Under each motor of a toy drone we want one soft part that does three jobs: press the motor up against its stop, keep its leads off the metal rim, and hold a lamp pointing down.

From the motor axis, z up from the shell seam: the can is 8.5 mm across and its rear end is at z = -8.8. Three ribs below, at 0 and ±125 degrees, offer ledges at z = -9.7 from 4 mm radius outward, with upright edges at 5 mm radius. The lamp is a 3 mm LED with a rim 3.8 mm across and 1 mm thick; the rim's lower face belongs at z = -14.6. Two 0.8 mm and two 0.4 mm wires leave toward 180 degrees.

The hollow around it narrows to 3.9 mm radius at z = -13.5 and 2.8 mm at z = -16. The motor gets warm, and a hard landing drives it down with 14 N. Volume: 400,000 a year.

Silicone suits a part that must stay springy against a warm motor, and pressing it in a heated mould gives the whole shape at once.

A skirt reaches 1.7 mm up the can. Its bore is 8.42 mm on the 8.5 mm can, so it stays on during assembly. Under the can lies a rim 1.2 mm thick. Only 0.9 mm is free between can and ledges, so the rim is squeezed by 0.3 mm, a quarter of its thickness, and keeps the motor up. The ribs centre it, but reach only 0.25 mm under the can, so a hard landing must be tested.

Below the rim the cushion becomes a thin cone, narrowing from 3.8 to 2.7 mm radius to stay clear of the hollow. Its 1 mm floor has a 2.92 mm hole that grips the lamp, whose rim rests on top.

A notch on the 180 degree side lets the wires out below the can; the skirt above it covers the can's side. Cut right up to the can at z = -8.8, the notch would bare the underside of the metal rim across its full 4.4 mm, and nothing holds the wires low: a taut lead could chafe on the metal and short to the can. So the notch ends at z = -9.5: that leaves 0.7 mm of silicone under the rim, and 2.3 mm of height for the wires.

The model, in FreeCAD:

```python
"""Motor cushion."""

import FreeCAD as App
import Part
from FreeCAD import Vector

WALL = 1.0
CAP_TOP = 12.5
MOTOR_D = 8.5
MOTOR_L = 20
MOTOR_FACE = CAP_TOP - WALL - 0.3  # the upper end of the can, against its stop
MOTOR_REAR = MOTOR_FACE - MOTOR_L
CUSHION_R = 5
CUSHION_SKIRT = 1.7
CUSHION_T = 1.2
CUSHION_NOSE_R, CUSHION_TIP_R, CUSHION_WALL, WIRE_NOTCH_W, WIRE_NOTCH_Z = 3.8, 2.7, 0.7, 4.4, -11.8
WIRE_ROOF = 0.7  # silicone over the notch, between the leads and the metal rim of the can
LAMP_D = 3
LAMP_RIM_T = 1
LAMP_Z = -13.6
CUSHION_FLOOR = LAMP_Z - LAMP_RIM_T


def wire_notch():
    """Where the leads of motor and lamp leave the cushion for the arm."""
    return Part.makeBox(CUSHION_R, WIRE_NOTCH_W, MOTOR_REAR - WIRE_ROOF - WIRE_NOTCH_Z,
                        Vector(-1 - CUSHION_R, -WIRE_NOTCH_W / 2, WIRE_NOTCH_Z))


top, base, bore, lamp = MOTOR_REAR + CUSHION_SKIRT, MOTOR_REAR - CUSHION_T, MOTOR_D / 2 - 0.04, LAMP_D / 2 - 0.04
points = [(CUSHION_R, top), (CUSHION_R, base), (CUSHION_NOSE_R, base), (CUSHION_TIP_R, CUSHION_FLOOR - 1), (lamp, CUSHION_FLOOR - 1), (lamp, CUSHION_FLOOR),
          (CUSHION_TIP_R + 0.15 - CUSHION_WALL, CUSHION_FLOOR), (CUSHION_NOSE_R + 0.25 - CUSHION_WALL, MOTOR_REAR), (bore, MOTOR_REAR), (bore, top - 0.3), (bore + 0.3, top)]
profile = Part.Face(Part.makePolygon([Vector(r, 0, z) for r, z in points + points[:1]]))
cushion = profile.revolve(Vector(0, 0, 0), Vector(0, 0, 1), 360)
cushion = cushion.cut(wire_notch())

result = cushion
Part.show(result)
```
